Four finger drives in a prosthetic hand can swing a little sideways, so that a knock doesn't break them. Something must hold their motors in the middle and bring them back.

Datum: the chassis plate's back face, and the first motor's axis.
- Motors: 11.9 mm across, axes 8 mm above the plate, at 0, 17.5, 34.5 and 51.1 mm. They lean by 3, 5, 8 and 12.5°, all the same way.
- Each swings 2° about a pivot up to 23 mm away along the motor: 0.8 mm here.
- A rigid rib of the back cover, 6.8 mm wide, crosses 15.6 mm above the plate. Behind the second motor, from 15.7 to 21.7 mm, a notch for a plug takes 3.9 mm of that width. A push on a finger's back drives one motor toward it with up to 240 N.
- Three steel tubes, 2.5 mm, stand between the motors at 8.7, 25.9 and 42.7 mm.
- Along the motors, 12 mm are free.
- It is fitted after the motors are in place. 150 a year.

Springing back from small sideways moves, thousands of times, is what natural rubber does best. One comb for all four motors also keeps them in line with each other.

Its slots are 11.4 mm wide for 11.9 mm motors, so each motor is gripped with about 0.25 mm of squeeze on both sides and has no free play. The webs between the slots are 5 to 6 mm thick, but a steel tube stands in each. Between motor and tube 0.9 to 1.5 mm are left: the swing of up to 0.8 mm finds room, with 0.35 mm to spare at the tightest, beside the fourth motor, which swings only 0.6 mm there. There a full swing squeezes the rubber to under a third of its thickness, and there it will wear out first. Look there whenever the back cover is off, and change a comb that is cut or worn thin: it pulls off backwards, over motors and tubes. The slots follow the four leans and are open toward the chassis, so the comb is pushed over the motors from behind.

Behind each motor there are 1.9 mm of rubber up to the rib. That is thin on purpose: 240 N over 12 × 6.8 mm is about 3 MPa, or 4.1 MPa behind the second motor, where the notch takes 6 × 3.9 mm of the rib, and a thick pad would let the motor travel before the rib takes the load. The comb is 8 mm high, with three holes for the tubes. It has one parting plane at its back and is pressed in a simple mould.

The model, in FreeCAD:

```python
"""Finger mount. Rubber comb that centres the four motors and lets the fingers give sideways.

x runs across the hand, y toward its back, z toward the fingertips. The chassis plate's back face is at y = -8.3;
the first motor's axis crosses the comb's middle, z = 91, at x = -26.2.
"""

from math import radians, tan
import FreeCAD as App
import Part
from FreeCAD import Vector

MODULE = 0.7
TEETH = 22
WORM_PITCH_D = 8
WORM_Y = (MODULE * TEETH + WORM_PITCH_D) / 2
MOTOR_D = 12
KNUCKLE_Y, LONG, SHORT = -12, 42, 35
FINGERS = {"index": (-24.2, 130, 3, LONG, 30), "middle": (-5.3, 130.5, 5, LONG, 28),
           "ring": (13.2, 126.5, 8, LONG, 27), "little": (31.7, 122, 12.5, SHORT, 28)}
CHASSIS_BACK = -8.3
MOUNT_Z, MOUNT_H, MOUNT_BACK, MOUNT_END, MOUNT_SLOT = 91, 8, 7.3, 1.6, 11.4
SPACER_D = 2.5


def knuckle(name):
    x, z, fan, _, _ = FINGERS[name]
    return App.Placement(Vector(x, KNUCKLE_Y, z), App.Rotation(Vector(0, 1, 0), fan))


def motor_x(name, z):
    """Where a finger's motor crosses the height z."""
    x, top, fan, _, _ = FINGERS[name]
    return x - (top - z) * tan(radians(fan))


COVER_SCREWS = [(round((motor_x(a, MOUNT_Z) + motor_x(b, MOUNT_Z)) / 2, 1), MOUNT_Z) for a, b in zip(FINGERS, list(FINGERS)[1:])]


def slot(length, width, y):
    """A slot face along y, centred at the height y; length is between the arc centres."""
    r, y0, y1 = width / 2, y - length / 2, y + length / 2
    edges = [
        Part.LineSegment(Vector(r, y0, 0), Vector(r, y1, 0)),
        Part.Arc(Vector(r, y1, 0), Vector(0, y1 + r, 0), Vector(-r, y1, 0)),
        Part.LineSegment(Vector(-r, y1, 0), Vector(-r, y0, 0)),
        Part.Arc(Vector(-r, y0, 0), Vector(0, y0 - r, 0), Vector(r, y0, 0)),
    ]
    return Part.Face(Part.Wire([e.toShape() for e in edges]))


low, high = MOUNT_Z - MOUNT_H / 2, MOUNT_Z + MOUNT_H / 2
end = MOTOR_D / 2 + MOUNT_END
outline = [(motor_x("index", low) - end, low), (motor_x("little", low) + end, low), (motor_x("little", high) + end, high), (motor_x("index", high) - end, high)]
points = [Vector(x, MOUNT_BACK, z) for x, z in outline]
part = Part.Face(Part.makePolygon(points + points[:1])).extrude(Vector(0, CHASSIS_BACK - MOUNT_BACK, 0))

cuts = []
for name in FINGERS:
    motor = slot(12, MOUNT_SLOT, WORM_Y - 6).extrude(Vector(0, 0, -60))
    cuts.append(motor.transformed(knuckle(name).toMatrix()))
for x, z in COVER_SCREWS:
    cuts.append(Part.makeCylinder(SPACER_D / 2, 20, Vector(x, MOUNT_BACK, z), Vector(0, -1, 0)))

result = part.cut(cuts).removeSplitter()
Part.show(result)
```
